The input shaft of a robot's forearm roll drive has cables running through it. It links a belt pulley to a reducer.

Positions run forward from the rear face of the elbow housing:

- Pulley: 35 mm bore, from -29 to -10 mm.
- Ball bearing 35 x 55 x 10, from 0 to 10 mm; its outer ring floats in the housing.
- Reducer's input hub: 35 mm bore, from 205 to 225 mm.
- Inside runs a 26 mm cable tube. A 25 x 32 x 4 bearing, from -29 to -25 mm, steadies it.
- A fixed guard of 43 mm bore surrounds the middle.
- Torque 3 N m at the motor's peak; 2,830 rpm, reversing.
- Both hubs can be ordered with any keyway.
- 300 needed each year.

Between the 26 mm tube and the 35 mm hubs there is little room for a wall. A 28 mm bore clears the tube by 1 mm and leaves 3.5 mm of steel at the hubs.

That rules out the standard 10 mm key, whose seat is 5 mm deep. I use 3 x 3 x 12 keys, 1.8 mm deep, and order the hubs to match. At 17.5 mm radius 3 N m makes 171 N; on 9 mm of straight key standing 1.2 mm proud that is 16 MPa.

Between bearing and reducer the shaft is 38 mm thick, which gives both a shoulder and still clears the guard by 2.5 mm. The bearing's journal is 0.01 mm oversize for a press fit; the pulley and hub seats are 0.04 mm under, to slide on. A counterbore in the rear mouth, 4 mm deep, holds the tube's bearing; it leaves 1.5 mm of wall and ends short of the keyway.

Turned from C45 tube, keyways milled, fits ground.

The model, in build123d:

```python
"""Hollow input shaft of the forearm's roll drive, J4. The brief's positions run along +z, while FORWARD below names +x, across the shaft; the elbow housing's rear face lies at z = -50."""

from collections import namedtuple
from math import radians, tan
from build123d import *

FORWARD = (1, 0, 0)
BACK = (-1, 0, 0)
LEFT = (0, 1, 0)
UP = (0, 0, 1)
PLAY = 0.04  # off a spigot's diameter
TIGHT = 0.01  # on a bearing journal, k5, or a dowel, m6
SEAT_TIGHT = 0.01  # off a bearing seat, M7
LEAD_IN = 0.5
STOCK = 3  # on the machined faces of castings
DRILL_POINT = 140
Thread = namedtuple("Thread", "pitch core clearance head key counterbore")
METRIC = {3: Thread(0.5, 2.5, 3.4, 5.5, 2.5, 6.5), 4: Thread(0.7, 3.3, 4.5, 7, 3, 8), 5: Thread(0.8, 4.2, 5.5, 8.5, 4, 10),
          6: Thread(1, 5, 6.6, 10, 5, 11), 8: Thread(1.25, 6.8, 9, 13, 6, 15), 10: Thread(1.5, 8.5, 11, 16, 8, 18),
          16: Thread(2, 14, 18, 24, 14, 26)}
Key = namedtuple("Key", "wide long shaft_deep hub_deep")  # DIN 6885 A
KEY_3 = Key(3, 12, 1.8, 1.4)
J4_KEY = KEY_3
Wave = namedtuple("Wave", "outside spigot output length flange_front flange_back hollow input_long case_circle case_bolts out_circle out_bolts out_size dowel_circle")
WAVE_25 = Wave(110, 86, 70, 46, 14, 24, 29, 20, 100, 12, 54, 8, 5, 54)
Bearing = namedtuple("Bearing", "bore outside wide")
B6907 = Bearing(35, 55, 10)
B6705 = Bearing(25, 32, 4)
PULLEY_LONG = 19
PULLEY_KEY = 7.5
BARREL_BACK = -50
J4_FACE = 221
J4_PULLEY_BACK = -60
J4_SHAFT = 38
J4_SHAFT_BORE = 28


def facing(origin, way):
    """A work plane at origin that looks along way."""
    return Plane(origin, LEFT if way in (FORWARD, BACK) else FORWARD, way)


def outline(points):
    """A sketch through corners (x, y) or (x, y, radius)."""
    with BuildSketch() as sketch:
        with BuildLine():
            Polyline([p[:2] for p in points], close=True)
        make_face()
        for x, y, radius in (p for p in points if len(p) == 3):
            fillet(sketch.vertices().sort_by_distance((x, y, 0))[0], radius)
    return sketch.sketch


def slot(long, wide):
    """A slot along y with round ends."""
    with BuildSketch() as sketch:
        SlotOverall(long, wide, rotation=90)
    return sketch.sketch


def pad(sketch, plane, deep, draft=0, edge=0, mode=Mode.ADD):
    """Extrudes the sketch from the plane, with draft and a rounded far edge."""
    with BuildPart() as prism:
        extrude(sketch, deep, dir=UP, taper=draft)
        if edge:
            fillet(prism.edges().group_by(Axis.Z)[-1], edge)
    add(prism.part.moved(plane.location), mode=mode)


def cut(sketch, plane, deep):
    pad(sketch, plane, deep, mode=Mode.SUBTRACT)


def turned(profile, plane=Plane.XY, mode=Mode.ADD):
    """Revolves a profile of (radius, height) about the plane's normal."""
    revolve(outline(profile).moved(plane.location * Plane.XZ.location), Axis(plane.origin, plane.z_dir), mode=mode)


def lathe_profile(outside, inside=()):
    """Profile of a turned piece from steps (diameter, from, to), with a lead-in on every outer corner."""
    def side(steps, way):
        points = []
        for k, (d, start, end) in enumerate(steps):
            r, eased = d / 2, d / 2 - way * LEAD_IN
            opens = k == 0 or way * (d - steps[k - 1][0]) > 2 * LEAD_IN
            closes = k == len(steps) - 1 or way * (d - steps[k + 1][0]) > 2 * LEAD_IN
            points += [(eased, start), (r, start + LEAD_IN)] if opens else [(r, start)]
            points += [(r, end - LEAD_IN), (eased, end)] if closes else [(r, end)]
        return points
    return side(outside, 1), side(inside, -1) or [(0, outside[0][1]), (0, outside[-1][2])]


def lathe(outside, inside=(), mode=Mode.ADD):
    outer, inner = lathe_profile(outside, inside)
    turned(outer + inner[::-1], mode=mode)


Land = namedtuple("Land", "name plane sketch high", defaults=[STOCK + 1])
Bore = namedtuple("Bore", "name plane d deep fit", defaults=[True])


def pilot_drill(holes):
    """Diameter and full depth of the drill that makes or precedes these holes."""
    if holes.kind == "tapped":
        return METRIC[holes.d].core, holes.deep + 2 * METRIC[holes.d].pitch
    return (round(holes.d - 0.2, 1), holes.deep + 1) if holes.kind == "reamed" else (holes.d, holes.deep)


def machine(features):
    """Cuts lands, bores and holes out of the part that is being built."""
    for f in features:
        if isinstance(f, Land):
            cut(f.sketch, f.plane, f.high)
        elif isinstance(f, Bore):
            mouth = [(f.d / 2, -LEAD_IN), (f.d / 2 + LEAD_IN, 0)] if f.fit else [(f.d / 2, 0)]
            turned([(0, 0), (0, -f.deep), *[(f.d / 2, -f.deep)] * (f.deep > LEAD_IN), *mouth], f.plane, Mode.SUBTRACT)
        else:
            d, deep = pilot_drill(f)
            point = 0 if f.kind == "counterbored" else d / 2 / tan(radians(DRILL_POINT / 2))
            step = [(d / 2, -f.deep), (f.d / 2, -f.deep)] if d < f.d else []
            with BuildPart() as hole:
                turned([(0, 0), (0, -deep - point), (d / 2, -deep), *step, (f.d / 2, 0)])
            add([hole.part.moved(f.plane.location * Pos(*spot)) for spot in f.spots], mode=Mode.SUBTRACT)


def key_seat(key, shaft, along, plane=Plane.XY):
    """The floor of a keyway on the +x side of a shaft that runs along the plane's normal."""
    return Plane(plane.location * facing((shaft / 2 - key.shaft_deep, 0, along), FORWARD).location)


def keyway(key, shaft, along):
    return Land("keyway", key_seat(key, shaft, along), slot(key.long, key.wide), key.shaft_deep + 0.1)


J4_SHAFT_BACK, J4_SHAFT_FRONT = J4_PULLEY_BACK - PULLEY_LONG, J4_FACE - WAVE_25.length
J4_JOURNAL_END, J4_HUB_END, TUBE_JOURNAL_END = BARREL_BACK + B6907.wide, J4_SHAFT_FRONT - WAVE_25.input_long, J4_SHAFT_BACK + B6705.wide
J4_SHAFT_STEPS = ([(B6907.bore - PLAY, J4_SHAFT_BACK, BARREL_BACK - 2), (B6907.bore + TIGHT, BARREL_BACK - 2, J4_JOURNAL_END), (J4_SHAFT, J4_JOURNAL_END, J4_HUB_END),
                   (B6907.bore - PLAY, J4_HUB_END, J4_SHAFT_FRONT - 1)],
                  [(B6705.outside - SEAT_TIGHT, J4_SHAFT_BACK, TUBE_JOURNAL_END), (J4_SHAFT_BORE, TUBE_JOURNAL_END, J4_SHAFT_FRONT - 1)])
J4_SHAFT_CUTS = [keyway(J4_KEY, B6907.bore, J4_PULLEY_BACK - PULLEY_KEY), keyway(J4_KEY, B6907.bore, J4_HUB_END + WAVE_25.input_long / 2)]
steps = J4_SHAFT_STEPS
cuts = J4_SHAFT_CUTS

with BuildPart() as piece:
    lathe(*steps)
    machine(cuts)

result = piece.part
```
